- Four of these in every pump, 1,200 a year.
- Each sets the distance between two fixed vane rows in a turbine stack, and centres and clamps their rims.
- Datum: the underside of the lower vane row. That row is 0.46 mm thick, 110.3 mm across, and in two loose halves.
- The row rests on a spigot 110.5 mm across, whose shoulder lies 1.5 mm below the datum.
- The next row must rest 7.5 mm above the datum, and the ring above it has a 110.6 mm nest, 1.5 mm deep.
- Inside: rotor blades, 105 mm across, at 48,000 rpm. Outside: casing bore, 113 mm.
- The stack is clamped with 7.5 kN.
- High vacuum; no trapped air.

The height between the two seats is what matters: 7.5 − 0.46 = 7.04 mm, held to 0.025 mm because the errors add up through the stack. It is turned from 6061-T6, the faces parallel.

One end has a nest, 110.6 mm by 1.5 mm. It drops over the two vane halves, draws them into a circle and goes on over the spigot below by about 1 mm. The other end has a 110.5 mm spigot that does the same for the ring above. Rings and vanes centre each other as they are stacked.

The outer shoulders stay 0.46 mm apart, so all the clamp load goes through the vane rims, at about 13 MPa. That gap also lets air out.

The 106.6 mm bore leaves the blade tips 0.8 mm. The 112.8 mm outside slides into the casing with 0.1 mm a side.

CAD program (CadQuery, mm):

```python
"""Lower spacer."""

import cadquery as cq

FINE = 0.3  # chamfers
TIP_BORE = 106.6
STACK_D = 113
NEST_D, NEST_SPIGOT, NEST_H = 110.6, 110.5, 1.5
STAGES = {
    "lower": dict(pitch=7.5, sheet=0.46),
}


def spacer(kind):
    """It is fitted nest down: the nest centres and presses the stator below, the spigot carries the next. It is drawn the other way up, from z = 0 at the spigot's end, which is fitted 7.5 mm above the datum."""
    outside = STACK_D - 0.2
    seat = STAGES[kind]["pitch"] - STAGES[kind]["sheet"]
    return (
        cq.Workplane("XZ")
        .polyline([
            (TIP_BORE / 2, 0),
            (NEST_SPIGOT / 2 - FINE, 0),
            (NEST_SPIGOT / 2, FINE),
            (NEST_SPIGOT / 2, NEST_H),
            (outside / 2, NEST_H),
            (outside / 2, seat + NEST_H),
            (NEST_D / 2, seat + NEST_H),
            (NEST_D / 2, seat),
            (TIP_BORE / 2, seat),
        ])
        .close()
        .revolve(360, (0, 0, 0), (0, 1, 0))
    )


kind = "lower"

result = spacer(kind)
```
